In a transformer's low-voltage compartment the neutral terminal must be tied to the earth bar, and stay tied through a fault.

- Datum: x = 0 on the neutral spade's right face, y = 0 on the tank front, z = 0 at the spade's mid-height. The spade stands on edge, square to the tank.
- Spade holes: 14.3 mm, 90 and 134.45 mm out from the tank, at z ±22.2 mm.
- Earth bar: upright, 80 mm wide, centred at x −48, its front face 30 mm from the tank. Two 14.3 mm holes lie 44.45 mm apart, centred at z −180 mm.
- Fault: 63 kA for 2 s.
- The spade's bushing clamp reaches down to z −93 mm, and its studs stand 35 mm out.
- The next live spade begins at x +160 mm.
- Must be removable for tests. Damp air, no heating.
- Yearly need: 200.

Fault current decides the section. Bolted copper bears roughly 171 A/mm² for one second, so 63 kA for 2 s needs 63,000 × √2 / 171 = 520 mm². A strap of 90 × 10 mm keeps (90 − 2 × 14.3) × 10 = 614 mm² across a pair of holes.

Spade and bar face different ways, square to each other, and one right-angle bend joins them. The upright leg lies on the spade's side with four holes. At its lower end the strap runs back toward the tank, bends left below the spade and lies on the earth bar with two. The foot is 90 mm high and starts at z −135 mm, 42 mm below the bushing's clamp.

The inside radius is 15 mm, one and a half times the thickness, so the copper folds without cracking. The blank is plasma cut, folded, then drilled so that the holes are true to the bend. Tin keeps the contact faces sound in damp air.

The model, in FreeCAD:

```python
"""Neutral strap. Joins the X0 spade to the LV earth bar; 614 mm2 at its holes carry 63 kA for 2 s."""

import math

import FreeCAD as App
import Part
from FreeCAD import Vector

NEMA, NEMA_HOLE, PAD_L = 44.45, 14.3, 90  # NEMA pad
SPADE_FIRST = 90
EARTH_SPAN = 600
EARTH_PAD_T = 20
EARTH_BAR = (EARTH_SPAN + PAD_L, 80)
EARTH_BAR_T = 10
NEUTRAL_PAD_X, NEUTRAL_PAD_Z, NEUTRAL_LAP_Y = -48, -180, -SPADE_FIRST - NEMA / 2  # middle of the foot, from the spade's right face and mid-height; middle of the lap on the spade, from the tank front
NEUTRAL_STRAP_PATH = [(EARTH_BAR_T / 2, NEUTRAL_LAP_Y - PAD_L / 2), (EARTH_BAR_T / 2, -EARTH_PAD_T - 1.5 * EARTH_BAR_T),
                      (NEUTRAL_PAD_X - EARTH_BAR[1] / 2, -EARTH_PAD_T - 1.5 * EARTH_BAR_T)]


def folded(path, t, r, z=0):
    """Section of a strip t thick, bent with inside radius r along its middle line."""
    points = [Vector(x, y, z) for x, y in path]
    ways = [(b - a).normalize() for a, b in zip(points, points[1:])]
    across = [Vector(-w.y, w.x, 0) * (t / 2) for w in ways]
    edges = []
    for side in (1, -1):
        at = points[0] + across[0] * side
        for k, corner in enumerate(points[1:-1]):
            half = ways[k].getAngle(ways[k + 1]) / 2
            setback = (r + t / 2) * math.tan(half)
            start = corner - ways[k] * setback + across[k] * side
            edges.append(Part.LineSegment(at, start).toShape())
            at = corner + ways[k + 1] * setback + across[k + 1] * side
            inward = (ways[k + 1] - ways[k]).normalize()
            centre = corner + inward * ((r + t / 2) / math.cos(half))
            middle = centre - inward * (start - centre).Length
            edges.append(Part.Arc(start, middle, at).toShape())
        edges.append(Part.LineSegment(at, points[-1] + across[-1] * side).toShape())
    edges.append(Part.LineSegment(points[0] + across[0], points[0] - across[0]).toShape())
    edges.append(Part.LineSegment(points[-1] + across[-1], points[-1] - across[-1]).toShape())
    return Part.Face(Part.Wire(Part.sortEdges(edges)[0]))


def nema_places(y, columns=2):
    """NEMA pad: (y, z) of two rows of holes through a bar that stands on edge along y."""
    return [(y + (k - (columns - 1) / 2) * NEMA, s * NEMA / 2) for k in range(columns) for s in (-1, 1)]


strap = folded(NEUTRAL_STRAP_PATH, EARTH_BAR_T, 1.5 * EARTH_BAR_T, NEUTRAL_PAD_Z - PAD_L / 2).extrude(Vector(0, 0, PAD_L))

spade = Part.makeBox(EARTH_BAR_T, PAD_L, PAD_L / 2 - NEUTRAL_PAD_Z,
                     Vector(0, NEUTRAL_LAP_Y - PAD_L / 2, NEUTRAL_PAD_Z))
top_corners = [e for e in spade.Edges if abs(e.Length - EARTH_BAR_T) < 1e-6 and e.CenterOfMass.z > 0]
spade = spade.makeFillet(2 * EARTH_BAR_T, top_corners)

holes = [Part.makeCylinder(NEMA_HOLE / 2, 3 * EARTH_BAR_T, Vector(-EARTH_BAR_T, y, z), Vector(1, 0, 0))
         for y, z in nema_places(NEUTRAL_LAP_Y)]
holes += [Part.makeCylinder(NEMA_HOLE / 2, EARTH_PAD_T + 3 * EARTH_BAR_T,
                            Vector(NEUTRAL_PAD_X, 0, NEUTRAL_PAD_Z + s * NEMA / 2), Vector(0, -1, 0))
          for s in (-1, 1)]

result = strap.fuse(spade).removeSplitter().cut(holes)
Part.show(result)
```
